The prop lever of a pocket corkscrew straddles the handle's nose and turns on this pin.

- The handle there is two 1.5 mm steel plates, 5.06 mm over their outer faces. Their holes will follow the pin.
- The lever's two ears are 1 mm thick, with inner faces 6.26 mm apart.
- An M3 wave washer sits in the 0.6 mm gap on each side and gives the lever its drag. Fastening the pin must not close these gaps.
- The pin passes 340 N from the plates to the ears, half on each side.
- Each ear is dished inward 1.47 mm, with a flat floor 4.4 mm across. Nothing may stand out past the lever's sides.
- The pin goes in from the front once the lever is in place.
- Damp use, 1,000 bottles; 200,000 pins a year.

If the pin were a plain rivet, setting it would draw the ears together and crush the washers. This one has a shoulder. Its 3 mm barrel is 7.26 mm long and runs from under the front head, through the front ear, to the inner face of the back ear. Only a 2.2 mm spigot passes through the back ear, and it is spun over outside.

The barrel fits M3 washers. Each side carries 170 N over 1.85 mm from plate to ear: 315 N mm on 2.65 mm³ is about 120 MPa, which soft 304 stands.

The heads are 4.4 mm across, the width of the dish's floor, and nearly flat with a 0.7 mm edge radius. At 1.2 mm high they stay 0.27 mm below the lever's sides. The pin is cold headed from wire with its spigot extruded, so the shoulder costs no turning.

The part in CadQuery (millimetres):

```python
"""Lever rivet. The barrel runs from the head to the inside of the back ear."""

import math

import cadquery as cq

PLATE_T = 1.5
TOOL_T, SIDE_PLAY = 2, 0.06  # spring, knife and worm shank are all this thick, and run free between the plates
GAP = TOOL_T + SIDE_PLAY
FACE = GAP / 2 + PLATE_T
WASHER_GAP = 0.6
SHEET = 1
DISH_AT = FACE + WASHER_GAP
LEVER_RIVET = (3, 2.2, 4.4, 1.2, 0.1, 0.7)
LEVER_GRIP = 2 * (DISH_AT + SHEET)

sizes = LEVER_RIVET
grip = LEVER_GRIP
barrel = (SHEET - LEVER_GRIP / 2, LEVER_GRIP / 2)

d, spigot, across, high, crown, edge = sizes
top, rim = (0, grip / 2 + high), (across / 2, grip / 2 + high - crown)

# the crown is an arc centred on the rivet's axis
crown_r = ((across / 2) ** 2 + crown**2) / (2 * crown)
crown_mid = (across / 4, top[1] - crown_r + math.sqrt(crown_r**2 - (across / 4) ** 2))

pin = (
    cq.Workplane("XZ")
    .moveTo(*top)
    .lineTo(0, 0)
    .lineTo(spigot / 2, 0)
    .lineTo(spigot / 2, grip / 2)
    .lineTo(across / 2, grip / 2)
    .lineTo(*rim)
    .threePointArc(crown_mid, top)
    .close()
    .revolve(360, (0, 0), (0, 1))
    .edges(cq.selectors.NearestToPointSelector((0, 0, rim[1])))
    .fillet(edge)
    .mirror("XY", union=True)
)

shank = cq.Workplane("XY", origin=(0, 0, barrel[0])).circle(d / 2).extrude(barrel[1] - barrel[0])

result = pin.union(shank)
```
